High-current sockets in our robot must stand well above the deck, one on each side. Please design one support that serves both; we need two.

Use the middle of the socket's cable end as datum, x toward its mouth, y sideways, in mm. The socket is 63.5 long and 46.5 wide, and its underside is 113.7 above the deck. Two M5 screws come down through it at x 14 and 35, y 0. The deck offers M5 tee nuts at x 31 and 61, y 48.

A plug is pulled out by hand along x; allow 100 N. The deck beneath the socket itself should stay open for cables. Thick leads will knock against the support, so leave no sharp edges.

The screws from above and the nuts to one side suggest a Z: a shelf under the socket, an upright leg and a foot turned outward. It is laser-cut from 3.04 mm stainless 304, folded twice and tumbled to take off the edges. Space below the shelf stays free.

The leg is 48 mm wide and stands parallel to the pull, so it is loaded edge-on. With 100 N at about 124 mm above the deck, 12.4 N m on 3.04 × 48 mm gives roughly 11 MPa. Acting 30 mm to one side, the pull also twists it, at about 20 MPa. The foot screws, 30 mm apart, see about 0.4 kN.

The foot's middle is at x 46, so a 48 mm shelf reaches back only to x 22 and misses the socket's outer screw. A rounded ear, 20 mm wide, extends it to x 4. Both socket holes are tapped M5 in the sheet, so no nuts are needed underneath.

The part in OpenSCAD (millimetres):

```openscad
// Socket stand. A Z of sheet: the shelf lies about the origin with its top at z = 0, and the leg and foot are toward +Y. Its x = 0 is the brief's x 46.

$fn = 96;
eps = 0.01;

SIDES = [-1, 1];
CLEAR_5 = 5.5;  // clearance hole
TYRE_R = 127;
AXLE_Z = TYRE_R;
DECK = AXLE_Z - 90;  // top face of the baseplate
SHEET = 3.04;  // thickness
SHEET_BEND_R = 3.5;  // inside bend radius
PLUG = [63.5, 46.5, 20.6];
PLUG_SCREWS = 21;
PLUGS_Z = 161;
STAND_L = 48;
STAND_SHIFT = 21.5;
STAND_EAR = 20;
STAND_LEG = 28;
STAND_FOOT = 58;
STAND_BOLTS = 30;
STAND_BOLT_Y = 48;
STAND_H = PLUGS_Z - PLUG[2] / 2 - DECK;
SHELF_HOLES = [for (s = SIDES) [s * PLUG_SCREWS / 2 - STAND_SHIFT, 0]];

function arc(centre, r, from, to, steps = 24) =
    [for (i = [0:steps])
        let (a = from + (to - from) * i / steps)
        centre + r * [cos(a), sin(a)]];

// Carries the socket's outer screw, past the end of the shelf.
module shelf_ear() {
    hull()
        for (p = SHELF_HOLES)
            translate(p) circle(d = STAND_EAR);
}

// The bent sheet seen from the side: y across, z up.
module sheet_profile() {
    outer_r = SHEET_BEND_R + SHEET;
    shelf_bend = [STAND_LEG - SHEET_BEND_R, -outer_r];
    foot_bend = [STAND_LEG + outer_r, outer_r - STAND_H];

    polygon(concat(
        [[-PLUG[1] / 2, -SHEET], [-PLUG[1] / 2, 0]],
        arc(shelf_bend, outer_r, 90, 0),
        arc(foot_bend, SHEET_BEND_R, 180, 270),
        [[STAND_FOOT, SHEET - STAND_H], [STAND_FOOT, -STAND_H]],
        arc(foot_bend, outer_r, 270, 180),
        arc(shelf_bend, SHEET_BEND_R, 0, 90)
    ));
}

// Cuts through a sheet whose underside is at z = 0.
module hole(d) {
    translate([0, 0, -eps]) cylinder(d = d, h = SHEET + 2 * eps);
}

difference() {
    union() {
        rotate([90, 0, 90])
            linear_extrude(STAND_L, center = true) sheet_profile();
        translate([0, 0, -SHEET])
            linear_extrude(SHEET) shelf_ear();
    }
    for (p = SHELF_HOLES)
        translate([p[0], p[1], -SHEET]) hole(5);
    for (s = SIDES)
        translate([s * STAND_BOLTS / 2, STAND_BOLT_Y, -STAND_H]) hole(CLEAR_5);
}
```
